To tighten a lifting chain, an M8 screw pushes an idler bracket down the flat steel front of a mast, and this part gives that screw its hold. The bracket is 15 mm thick, lies flat on the mast, and its upper edge stands 27 mm below the part at mid-travel; the screw carries a lock nut 13 mm across flats, is tightened to about 5 N m, and must be able to push the bracket 31 mm in all. Two serve each machine, 80 a year, and a carriage passing in front leaves 43 mm from the mast's face.

Five newton metres on an M8 screw give about 5 / (0.2 x 0.008) = 3.1 kN. The screw must press on the bracket's 15 mm edge and leave its nut free to turn. An axis 10 mm from the mast does both: the screw covers 6 to 14 mm of the edge, and the nut's corners clear the mast by 2.5 mm.

A block 30 mm wide, 20 mm high and 25 mm deep is enough. At its root the force bends it with 3,100 x 10 / (30 x 20² / 6) = 16 MPa. The height gives the thread 20 mm, two and a half diameters, so repeated adjustment doesn't wear it out.

S355 flat bar is sawn to length and tapped through; the block is then set with its 30 x 20 mm back on the mast and welded down its two 20 mm sides only, with fillets of 5 mm throat. Such a fillet reaches 7 mm out from the mast: along the top it would lie under the nut, and underneath it would run into the thread, which begins at 6 mm. The force bends the two side welds with 3,100 x 10 / (2 x 5 x 20² / 6) = 47 MPa, which they bear easily. No milled face is needed, since only the thread locates anything.

The part in build123d (millimetres):

```python
"""Tension lug. The origin is the middle of its back, on the mast's face; z points out from the mast, and y up."""

import math
from functools import cache
from typing import NamedTuple
from build123d import *

X, Y, Z = Vector(1, 0, 0), Vector(0, 1, 0), Vector(0, 0, 1)
SIDES = (1, -1)  # right, left
UP = (Align.CENTER, Align.CENTER, Align.MIN)
DOWN = (Align.CENTER, Align.CENTER, Align.MAX)
LEAD_IN = 0.5
DECK_Z, DECK_T = 215, 25
DECK_TOP = DECK_Z + DECK_T
FOOT_T = 25
MAST_Z, MAST_L, MAST_FRONT = DECK_TOP + FOOT_T, 2855, 55
MAST_TOP = MAST_Z + MAST_L
SHELF_T = 25
CHAIN_PITCH = 25.4
CHAIN_LINKS = 238
SPROCKET_TEETH = 17
CHAIN_RUN = (CHAIN_LINKS - SPROCKET_TEETH) / 2  # pitches between the sprockets
HOIST_AXIS_H = 150
HOIST_Z = MAST_TOP + SHELF_T + HOIST_AXIS_H
IDLER_Z = HOIST_Z - CHAIN_RUN * CHAIN_PITCH
ANGLE_L = 150
ANGLE_SLOT_X = 76
LUG_W, LUG_T, LUG_L, LUG_GAP, JACK_OUT = 30, 20, 25, 27, 10
JACK_L = 70  # it pushes the idler to the end of its slots; the chain is then shortened by two pitches
PITCH = {4: 0.7, 5: 0.8, 6: 1, 8: 1.25, 10: 1.5, 12: 1.75, 16: 2, 20: 2.5}
CLEARANCE = {4: 4.5, 5: 5.5, 6: 6.6, 8: 9, 10: 11, 12: 13.5, 16: 17.5, 20: 22}  # ISO 273 medium
CORE = {4: 3.3, 5: 4.2, 6: 5, 8: 6.8, 10: 8.5, 12: 10.2, 16: 14, 20: 17.5}
COUNTERBORE = {6: 11, 12: 20}
CAP, HEX, SUNK, BUTTON = "ISO4762", "ISO4017", "ISO10642", "ISO7380"
HEADS = {  # across, high, key
    CAP: {4: (7, 4, 3), 5: (8.5, 5, 4), 6: (10, 6, 5), 8: (13, 8, 6), 10: (16, 10, 8), 12: (18, 12, 10)},
    HEX: {8: (13, 5.3, 0), 10: (16, 6.4, 0), 16: (24, 10, 0), 20: (30, 12.5, 0)},
    SUNK: {10: (22.4, 6.2, 6)},
    BUTTON: {6: (10.5, 3.3, 4)},
}
FLIP = Rot(180, 0, 0)


class Holes(NamedTuple):
    """Holes of one kind: clear, pointed (blind), sunk, tapped, fine (tapped), blind (tapped), reamed, pocket or seat. At each mouth, z points out of the metal."""
    at: list
    d: float
    depth: float
    kind: str = "clear"
    head: float = 0

    @property
    def drilled(self):
        """Diameter and depth of the drill in a hole that ends in its point."""
        return (CORE[self.d], self.depth + 3 * PITCH[self.d]) if self.kind == "blind" else (self.d, self.depth)

    def from_behind(self):
        return self._replace(at=[mouth * Pos(0, 0, -self.depth) * FLIP for mouth in self.at])


class Screws(NamedTuple):
    """Screws of one size. `at` lies where each crosses the joint, with z toward its head, which bears `grip` further out."""
    name: str
    standard: str
    m: int
    length: float
    grip: float
    at: list

    def only(self, *which):
        return self._replace(at=[self.at[k] for k in which])

    def out(self, distance):
        return [place * Pos(0, 0, distance) for place in self.at]

    def clear(self, thickness=None):
        depth = thickness or self.grip
        if self.standard == SUNK:
            return Holes(self.out(depth), CLEARANCE[self.m], depth, "sunk", HEADS[SUNK][self.m][0])
        return Holes(self.out(depth), CLEARANCE[self.m], depth)

    def counterbore(self, thickness):
        return Holes(self.out(thickness), COUNTERBORE[self.m], thickness - self.grip, "pocket")

    def tapped(self, thickness):
        return Holes(self.at, self.m, thickness, "tapped")

    def blind(self):
        return Holes(self.at, self.m, math.ceil(self.length - self.grip + 1.5 * PITCH[self.m]), "blind")

    def placed(self):
        return [seat * make_screw(self.standard, self.m, self.length) for seat in self.out(self.grip)]


def frame(origin, x_dir, z_dir):
    return Plane(origin, x_dir=x_dir, z_dir=z_dir).location


def facing(way, points):
    """Places whose z points that way."""
    return [frame(point, Y if abs(way.X) else X, way) for point in points]


def own(place, *groups):
    """The holes of the product as the piece that stands at `place` has them."""
    return [holes._replace(at=[place.inverse() * mouth for mouth in holes.at]) for holes in groups]


LUG_Z = IDLER_Z + ANGLE_L / 2 + LUG_GAP
LUG_AT = [frame((s * ANGLE_SLOT_X, MAST_FRONT, LUG_Z + LUG_T / 2), X, -Y) for s in SIDES]
JACK_SCREWS = Screws("Jack screw", HEX, 8, JACK_L, JACK_L - LUG_GAP - LUG_T, facing(Z, [(s * ANGLE_SLOT_X, MAST_FRONT - JACK_OUT, LUG_Z + LUG_T) for s in SIDES]))
LUG_HOLES = own(LUG_AT[0], JACK_SCREWS.only(0).tapped(LUG_T))


def drill(*groups):
    """Cuts groups of holes into the part that is being built."""
    for holes in groups:
        r = holes.d / 2
        with Locations(*holes.at):
            Cylinder(r, holes.depth, align=DOWN, mode=Mode.SUBTRACT)
            if holes.kind in ("blind", "pointed"):
                core, depth = holes.drilled
                Cylinder(core / 2, depth, align=DOWN, mode=Mode.SUBTRACT)
                with Locations((0, 0, -depth)):
                    Cone(0, core / 2, core / 2 / math.tan(math.radians(59)), align=DOWN, mode=Mode.SUBTRACT)
            mouth = {"sunk": holes.head / 2 - r, "reamed": LEAD_IN, "seat": LEAD_IN}.get(holes.kind)
            if mouth:
                Cone(r, r + mouth, mouth, align=DOWN, mode=Mode.SUBTRACT)


def hexagon(across_flats, height, z=0, mode=Mode.ADD):
    with BuildSketch(Plane.XY.offset(z)) as flats:
        RegularPolygon(across_flats / 2, 6, major_radius=False)
    extrude(flats.sketch, amount=height, mode=mode)


@cache
def make_screw(standard, m, length):
    across, high, key = HEADS[standard][m]
    with BuildPart() as screw:
        Cylinder(m / 2, length, align=DOWN)
        chamfer(screw.edges().group_by(Axis.Z)[0], 0.6)
        if standard == HEX:
            hexagon(across, high)
        elif standard == SUNK:
            Cone(m / 2, across / 2, high, align=DOWN)
            hexagon(key, -0.6 * high, mode=Mode.SUBTRACT)
        else:
            Cylinder(across / 2, high, align=UP)
            fillet(screw.edges().group_by(Axis.Z)[-1], high * (0.8 if standard == BUTTON else 0.1))
            hexagon(key, -0.55 * high, high, Mode.SUBTRACT)
    return screw.part


with BuildPart() as lug:
    Box(LUG_W, LUG_T, LUG_L, align=UP)
    drill(*LUG_HOLES)

result = lug.part
```
